In a surge protector's terminal, an M5 x 0.8 screw presses a 1.5 mm thick plate and a wire against the front of a fixed copper tongue, 7.6 mm wide and 1.2 mm thick. This part holds the screw's thread, surrounds the tongue and is drawn forward by the reaction, to clamp a comb pin, 4 mm wide, on the tongue's back. When open it must leave 8 mm in front of the tongue for the wire, across a clear width of 8 mm, and 3.6 mm behind it for the pin. It slides along the screw's axis in a plastic channel 11.1 mm wide and 9.1 mm high, which stops it turning. Tightening at 2.5 N m pulls with about 2,500 N. Boards are indoors and may be damp; 250,000 are needed a year.

The clamping force should close inside one ring of metal. At a quarter of a million a year, a ring folded from strip on a multi-slide beats a machined block. I use DC01 strip, 1.5 mm thick and 9 mm wide, which folds to 11 mm outside and 8 mm inside.

The inner length is 14.75 mm: 8 + 1.2 + 3.6 for wire, tongue and pin, 1.5 for the plate and 0.45 spare. The strip's ends lap at the screw. The thread is tapped through both, so it gets 3 mm of steel and pins the ring shut.

The two sides carry 2,500 / (2 x 1.5 x 9) = 93 MPa. The floor works much harder: over a 4 mm pin it bends at about 700 MPa, even with rigid corners. I case-harden the cage for that and for the thread, and a torque test over a pin has to prove it. Two grooves, 0.2 mm deep, give the floor grip. Zinc plating protects it from damp. Plating also leaves hydrogen in the hardened steel, which could crack the cage under the screw's lasting pull, so the cages are baked at about 200 °C for several hours straight after plating.

CAD program (CadQuery, mm):

```python
"""Terminal cage."""

import cadquery as cq

SCREW_D = 5
TONGUE_Y = -11.5
WIRE_ROOM = 8
COMB_ROOM = 3.6
PRESS_T = 1.5
CAGE_T, CAGE_R, CAGE_H, CAGE_NUT, GRIP_L, GRIP_W, GRIPS = 1.5, 0.8, 9, 3.05, 3.2, 0.8, (-1.8, 1.8)
LINK_T = 1.2
TONGUE_BACK, OPEN_Y = TONGUE_Y + LINK_T, TONGUE_Y - WIRE_ROOM - PRESS_T
CAGE_Y = OPEN_Y - 0.45
CAGE_X, CAGE_WINDOW = (WIRE_ROOM + CAGE_T) / 2, TONGUE_BACK + COMB_ROOM - CAGE_Y
INNER_X, OUTER_X = CAGE_X - CAGE_T / 2, CAGE_X + CAGE_T / 2
CAGE_OUTLINE = [
    # inside of the strip
    (3.4, 0), (-INNER_X, 0), (-INNER_X, CAGE_WINDOW),
    (INNER_X, CAGE_WINDOW), (INNER_X, CAGE_T - CAGE_NUT), (-CAGE_X, CAGE_T - CAGE_NUT),
    # outside of the strip
    (-CAGE_X, -CAGE_NUT), (OUTER_X, -CAGE_NUT), (OUTER_X, CAGE_WINDOW + CAGE_T),
    (-OUTER_X, CAGE_WINDOW + CAGE_T), (-OUTER_X, -CAGE_T), (3.4, -CAGE_T),
]


def front(y):
    """Sketch plane (x, z); it extrudes to the front."""
    return cq.Workplane("XZ", origin=(0, y, 0))


cage = cq.Workplane("XY").polyline(CAGE_OUTLINE).close().extrude(CAGE_H / 2, both=True)

# bends
cage = (
    cage.edges("|Z")
    .filter(lambda e: abs(abs(e.Center().x) - INNER_X) < 1e-4)
    .fillet(CAGE_R)
)
cage = (
    cage.edges("|Z")
    .filter(lambda e: abs(abs(e.Center().x) - OUTER_X) < 1e-4)
    .fillet(CAGE_R + CAGE_T)
)

screw_hole = front(0).circle(SCREW_D / 2).extrude(CAGE_NUT)
grips = front(CAGE_WINDOW).pushPoints([(0, z) for z in GRIPS]).rect(GRIP_L, GRIP_W).extrude(-0.2)

result = cage.cut(screw_hole).cut(grips)
```
